Samples get spilt round the heated block of a PCR instrument, and must not run down the gap between block and deck to the Peltier modules. This part seals that gap.

Measure from the block's centre. The block's raised body is 106.5 x 70.5 mm with 3 mm corners. Round its foot runs a flange of 118 x 80 mm. The plastic deck comes down over it afterwards: its opening is 108.1 x 72.1 mm, and a skirt below, 118.6 x 80.6 mm inside, surrounds the flange. Once the deck is screwed down, its underside is 1.35 mm above the flange.

The block cycles between 4 and 99 °C all day. The surface is wiped with 70% ethanol. One goes into each instrument, 1,500 a year.

A soft frame on the flange, pressed by the deck, seals without any groove or glue. Closed-cell silicone foam stands the 99 °C and soaks up no spills, and being soft it follows block and deck as they expand differently. It is die cut from 2 mm sheet. The 1.35 mm gap squeezes it by 0.65 mm, about a third.

The opening is 106.7 x 70.7 mm, 0.1 mm a side larger than the body, so the frame slips over it without stretching and is still centred by it. The outside, 118.2 x 80.2 mm, covers the whole flange and leaves 0.2 mm a side to the deck's skirt, so that the deck does not catch it on the way down.

The deck overlaps the foam by 5 mm at the ends and 4 mm along the sides. That is the width that seals.

The model, in build123d:

```python
"""Gasket."""

from build123d import *

BLOCK_L = 106.5
BLOCK_W = 70.5
BLOCK_R = 3
FLANGE_L = 118
FLANGE_W = 80
GASKET_T = 2
GASKET_EASE = 0.2


def foam_frame(t, outside, inside=None):
    """outside and inside: length, width, corner radius."""
    with BuildPart() as frame:
        with BuildSketch():
            RectangleRounded(*outside)
            RectangleRounded(*inside, mode=Mode.SUBTRACT) if inside else None
        extrude(amount=t)
    return frame.part


GASKET = (GASKET_T, *[(length + GASKET_EASE, width + GASKET_EASE, BLOCK_R) for length, width in ((FLANGE_L, FLANGE_W), (BLOCK_L, BLOCK_W))])

result = foam_frame(*GASKET)
```
